Ten copper columns cross ten copper rows on a round fingertip, and each crossing must conduct more as it is pressed. This part fills the space between the two layers of copper. The columns' face lies at a radius of 7.9 mm. The crossings have a 1 mm pitch and cover 10 × 10 mm. There is room for at most 0.15 mm of thickness and 11.5 mm in either direction. A press on one crossing should not be felt by the next, and bare rows and columns must never touch. The skin is used in a dry room, and we need 100 a year.

Pressure has to change the resistance through the layer, at every crossing, without separate parts. A carbon-filled rubber film does this as one continuous sheet.

I make it 0.1 mm thick. That is a tenth of the 1 mm pitch, so current takes the short way through the film and little of it reaches the neighbouring crossing.

The outline is a plain square of 11 × 11 mm, cut by laser. It overlaps the 10 mm field by 0.5 mm on each side, which keeps the outermost rows and columns apart even if it is laid slightly off centre. The film needs no pattern, because the copper on either side defines the sensors. It bends to the finger's curve as it is laid, with its outer face at 7.9 mm radius against the columns.

CAD program (build123d, mm):

```python
"""Sensing film."""

import math
from functools import cache
from build123d import *

PATCH_R = 7.9
SENSORS, SENSOR_PITCH = 10, 1  # rows and columns that cross on the fingertip's pad
FILM_T = 0.1
FILM_WIDE = SENSORS * SENSOR_PITCH + 1


def patch_layer(radius, thick, length, wide):
    """A film bent round Z with its inner face on that radius. Its length is measured round the columns' face, at PATCH_R."""
    with BuildPart() as layer:
        with BuildSketch(Plane.XZ):
            with Locations((radius + thick / 2, 0)):
                Rectangle(thick, wide)
        revolve(axis=Axis.Z, revolution_arc=math.degrees(length / PATCH_R))
    return layer.part


@cache
def make_sensing_film():
    """Piezoresistive film between columns and rows: each of their hundred crossings conducts as it is pressed."""
    return patch_layer(PATCH_R - FILM_T, FILM_T, FILM_WIDE, FILM_WIDE)


result = make_sensing_film()
```
